We need the spring that holds a divider's two legs on their pivot and pushes the points apart. Measure from the pivot centre, backwards and outwards.

Each leg is 2.6 mm thick, with a notch of 0.5 mm floor radius in its outer edge. Shut, the notches are 1.7 mm back and 11.1 mm apart; with each leg open 36° they are 4.7 mm back and 7.0 mm apart. The legs' rear ends reach 8.1 mm back and 7.6 mm out when shut, and 10.5 mm back when open. The pivot has a flange of 7.4 mm diameter against each outer face of the legs, which the spring must clear.

A handle with a 2.1 mm stem is fixed through the middle of the spring's back, on the centre line, and must stay in the plane of the legs. The aim is 1 N at the points, 101.6 mm from the pivot, and 50,000 settings between shut and 100 mm at the points. The spring must still press at full opening. Make 4,000 a year; our narrowest grinding wheel is 2.5 mm.

An open ring passes round the legs' rear ends and reaches both notches. I blank it from 0.635 mm spring strip, curl it to 8.86 mm mean radius, and harden and temper it. Sprung on to the shut legs, it sits at 9.9 mm.

It is formed 34° tighter than it sits, so it still presses with about 15 N at full opening and with 47 N shut. That is 0.8 N at the points, short of the aim. Reaching 1 N takes 60 N; if this strip were curled further to give that, the bending stress, averaged over the strip beside the crown's hole, would go from about 1,170 to 1,500 MPa. I put life first. Even at 47 N the stress peaks at the hole's edge at some 1.6 times the average, about 1,900 MPa, so samples must last the 50,000 settings before the year's 4,000 are made.

The band is 13 mm wide at the crown, where bending is greatest, and narrows to 6.5 mm at the ends. Each end has a fork 1.5 mm deep that straddles the leg and keeps the handle in line. The forks are ground to 2.63 mm after hardening, which the 2.5 mm wheel can enter. Half-round reliefs at the tines' roots keep the floor flat across the whole leg. The crown's hole is 2.2 mm, to pass the stem.

The part in OpenSCAD (millimetres):

```openscad
// Bow, drawn as it sits on the shut legs, not as formed. The ring lies about z, 9.9 mm behind the pivot's centre, with its gap toward +x, and narrows from the crown to the ends.

$fn = 96;

LEG_T = 2.6;
BOW_R = 9.9;
BOW_T = 0.635;
CROWN_W = 13;
END_W = 6.5;
RING_END = 36; // from this angle about its centre each end runs on straight
END_L = 2.2;
// its two tines, ground after hardening, lie on the leg's faces and keep the handle in line
FORK_W = LEG_T + 0.03;
FORK_L = 1.5;
TINE_BEVEL = 1.2;
// a half round at each tine's root leaves the floor flat right across the leg; the mouth has a lead-in
FORK_RELIEF = BOW_T;
FORK_LEAD = 0.2;
CROWN_HOLE = 2.2;

ARC_STEP = 1.5; // degrees per facet of the ring
eps = 0.01;

function polar(length, angle) = length * [cos(angle), sin(angle)];

tip = polar(BOW_R, RING_END) + polar(END_L, RING_END - 90);
crown = -BOW_R - BOW_T / 2;
end = tip.x + BOW_T / 2;
outer = BOW_R + BOW_T / 2;
inner = BOW_R - BOW_T / 2;

slope = (CROWN_W - END_W) / 2 / (end - crown);
function half_width(x) = CROWN_W / 2 - slope * (x - crown);

module ring() {
    linear_extrude(2 * CROWN_W, center = true)
        polygon(concat(
            [for (a = [RING_END : ARC_STEP : 360 - RING_END]) polar(outer, a)],
            [for (r = [outer, inner]) polar(r, -RING_END) + polar(END_L, 90 - RING_END)],
            [for (a = [360 - RING_END : -ARC_STEP : RING_END]) polar(inner, a)],
            [for (r = [inner, outer]) polar(r, RING_END) + polar(END_L, RING_END - 90)]
        ));
}

module taper() {
    x0 = crown - eps;
    rotate([90, 0, 0])
        linear_extrude(4 * BOW_R, center = true)
            polygon([
                [x0, -half_width(x0)],
                [end, -half_width(end)],
                [end, half_width(end)],
                [x0, half_width(x0)]
            ]);
}

// The end's cutters have x along the bow's thickness and y from the end's face into the bow.
module along_thickness() {
    rotate([90, 0, 90])
        linear_extrude(2 * BOW_T, center = true)
            children();
}

module tine_bevel() {
    // the tapered edge falls along x, and its upper face rises along y
    fall = atan(slope * cos(RING_END));
    rise = atan(slope * sin(RING_END) * cos(fall));
    translate([0, 0, half_width(tip.x)])
        rotate([0, fall, 0])
            along_thickness()
                rotate(135 + rise / 2)
                    translate([-TINE_BEVEL * cos(45 + rise / 2), -TINE_BEVEL])
                        square([2 * TINE_BEVEL, 2 * TINE_BEVEL]);
}

module fork() {
    along_thickness() {
        square([2 * FORK_L, FORK_W], center = true);
        for (z = [-FORK_W / 2, FORK_W / 2]) {
            translate([FORK_L - FORK_RELIEF / 2, z])
                circle(d = FORK_RELIEF);
            translate([0, z])
                circle(r = FORK_LEAD, $fn = 4);
        }
    }
}

module bow() {
    difference() {
        intersection() {
            ring();
            taper();
        }

        for (side = [0, 1])
            mirror([0, side, 0])
                translate([tip.x, tip.y, 0])
                    rotate(RING_END) {
                        for (face = [0, 1])
                            mirror([0, 0, face])
                                tine_bevel();
                        fork();
                    }

        translate([-2 * BOW_R, 0, 0])
            rotate([0, 90, 0])
                cylinder(d = CROWN_HOLE, h = 2 * BOW_R);
    }
}

bow();
```
